- Purpose: hold a control box and a junction box, about 8 kg together, in front of two posts on a field robot.
- Datum: the left post's centreline, at the top of the beam that it stands on; x to the right, z up.
- Posts: 30 mm slotted profile at x 0 and 365, taking M6 screws.
- Each box stands on four rubber mounts, 20 mm across, with M6 studs 18 mm long. Control box: x -24 and 250, z 72 and 266. Junction box: x 301 and 453, z 92 and 272.
- The control box's heat sink sticks out rearward past the plate, from x 104 to 254 and z 103 to 251. It needs air.
- Jolts of 3 g, rain.
- 5 a year.

Twelve holes and an opening in one plane make this a laser-cut plate. It is 4 mm 6061, anodised. The mounts' studs pass it with room for lock nuts.

The outline, 508 x 228 mm, follows the outermost mounts and leaves 14 to 16 mm from their centres to the edge, so each 20 mm mount stands fully on metal. Four 6.6 mm holes, at heights of 120 and 220 mm on both posts, meet nuts in the grooves.

The window runs from x 20 to 270 and z 90 to 256, with 20 mm corners. It clears the heat sink by 5 mm above and 13 mm below. To the left it is much wider than the sink, which lets air through. The whole opening saves 0.44 kg, and 0.8 kg remains.

CAD program (OpenSCAD, mm):

```openscad
// Box plate. Carries both boxes on rubber mounts, drawn in the robot's x and z.
//
// The left post's centreline is at x -250, and the top of its beam at z 1180. The sketch's y is the robot's z.

$fn = 96;

CLEAR_6 = 6.6;  // ISO 273, medium
BOX_POST_X = -250;
MAST_X = 115;
DECK_PLATE_T = 4;
// middle, pitch of the corner pillars
CONTROL = [[-137, 1349], [274, 194]];
JUNCTION = [[127, 1362], [152, 180]];
BOX_PLATE_X = [-290, 218];
BOX_PLATE_Z = [1238, 1466];
BOX_PLATE_SCREW_Z = [1300, 1400];
BOX_WINDOW_X = [-230, 20];  // the heat sink passes here
BOX_WINDOW_Z = [1270, 1436];

// The corners of a rectangle about the origin.
function corners(size) = [for (x = [-1, 1], y = [-1, 1]) [x * size[0] / 2, y * size[1] / 2]];

// A rectangle between two limits each way, with round corners.
module rounded_rectangle(x, z, r) {
    translate([x[0], z[0]])
        offset(r = r)
            offset(delta = -r)
                square([x[1] - x[0], z[1] - z[0]]);
}

module holes(diameter, points) {
    for (p = points)
        translate(p)
            circle(d = diameter);
}

linear_extrude(height = DECK_PLATE_T)
    difference() {
        rounded_rectangle(BOX_PLATE_X, BOX_PLATE_Z, 8);
        rounded_rectangle(BOX_WINDOW_X, BOX_WINDOW_Z, 20);
        holes(CLEAR_6, [for (x = [BOX_POST_X, MAST_X], z = BOX_PLATE_SCREW_Z) [x, z]]);
        for (case = [CONTROL, JUNCTION])
            translate(case[0])
                holes(CLEAR_6, corners(case[1]));
    }
```
